Fourteen magnets turn round the stator of a drone motor. This part holds them from outside and leads their flux from each one to the next.

Heights are in mm above the arm.

- Magnets: 4.5 wide, at 7.5 to 22.5, with their outer faces on a 34.66 circle. They give about 1 T.
- The rotor's cap enters from above with a 34.78 spigot, at 22.8 to 25, and a shoulder at 25.
- Motor leads lie on the arm up to 3.8, and pass beneath.
- A cable boot stands 20 from the axis.
- Speed is 12,900 rpm and torque up to 0.49 N·m. Every gram here turns, so mass counts.
- 4,000 a year, outdoors.

The ring has to be magnetic, so it is mild steel S235, turned from tube to save boring out bar.

Flux sets the wall. Half of each magnet's width feeds each neighbour, so 2.25 mm at 1 T through 1.4 mm gives 1.6 T, just below where mild steel saturates. A thicker wall would add turning mass for little gain.

The 34.7 mm bore leaves the magnets a thin film of glue and makes a 0.08 mm press on the cap's spigot. That grip is only about 2 mm long, so it is bonded as well. The outside is 37.5 mm, over 1 mm clear of the boot.

The ring runs from 5 to 25 mm: past the magnets at both ends, up to the cap's shoulder, and 1.2 mm above the leads. Bore and outside are cut in one chucking, for balance. A black coating keeps rust off.

The model, in OpenSCAD:

```openscad
// Flux ring.

$fn = 192;

BELL_D = 37.5;
RING_Z = 5;
RING_H = 20;
RING_WALL = 1.4;
RING_TOP = RING_Z + RING_H;
EDGE = 0.3;

// The half section (radius, z) of the ring.
module ring_profile() {
    outer = BELL_D / 2;
    inner = BELL_D / 2 - RING_WALL;
    e = 0.2;
    polygon([
        [inner + e, RING_TOP], [inner, RING_TOP - e],
        [inner, RING_Z + EDGE], [inner + EDGE, RING_Z],
        [outer - EDGE, RING_Z], [outer, RING_Z + EDGE],
        [outer, RING_TOP - e], [outer - e, RING_TOP]
    ]);
}

rotate_extrude() ring_profile();
```
